Design a roller that runs along a steel web, close to a welding arc, and keeps the carriage behind it at its distance.

It turns on an upright 10 mm pin. Two flanged insulating bushes run on the pin: 12 mm outside, 9 mm long including a 1 mm flange, pressed in from either end. Between the pin's head and the block above there are 20.4 mm, of which 0.4 is to stay free as float. Measured from the pin's axis toward the web, the arm that carries the pin ends at 11 mm, and it must never touch.

The web pushes with up to 100 N. The surface is primed plate with spatter on it, and the roller turns slowly. No welding current may pass to the pin. Our yearly need is 400 pieces.

Heat and spatter rule out a plastic or rubber tread, so the insulation is left to the bushes and the roller itself is steel. C45 bar is turned, with the bushes' seat bored in the same chucking as the tread, so that both run true.

The diameter is 28 mm. Its 14 mm radius stands 3 mm beyond the arm's end, which leaves room for a bead of spatter on the web.

The length follows from the pin: 20.4 less 0.4 float and two 1 mm flanges is 18 mm. The bushes enter 8 mm from each end and leave 2 mm between them in a plain 12 mm bore, with no shoulder to machine. Under 100 N they see 100 / (10 x 16) = 0.6 MPa.

Chamfers of 0.5 mm lead the bushes in and keep the tread's edges from catching. The steel is blackened.

The model, in FreeCAD:

```python
"""Guide roller."""

import FreeCAD as App
import Part
from FreeCAD import Vector

LEAD_IN = 0.5
ROLLER_D = 28
ROLLER_L = 18
ROLLER_BORE = 12


def revolved(profile):
    """A solid of revolution about Z through (diameter, z)."""
    points = [Vector(d / 2, 0, z) for d, z in profile]
    face = Part.Face(Part.makePolygon(points + points[:1]))
    return face.revolve(Vector(0, 0, 0), Vector(0, 0, 1), 360)


def tube_profile(outer, bore, length, edge=LEAD_IN):
    return [(bore + 2 * edge, 0), (outer - 2 * edge, 0), (outer, edge), (outer, length - edge), (outer - 2 * edge, length),
            (bore + 2 * edge, length), (bore, length - edge), (bore, edge)]


roller = revolved(tube_profile(ROLLER_D, ROLLER_BORE, ROLLER_L))

result = roller
Part.show(result)
```
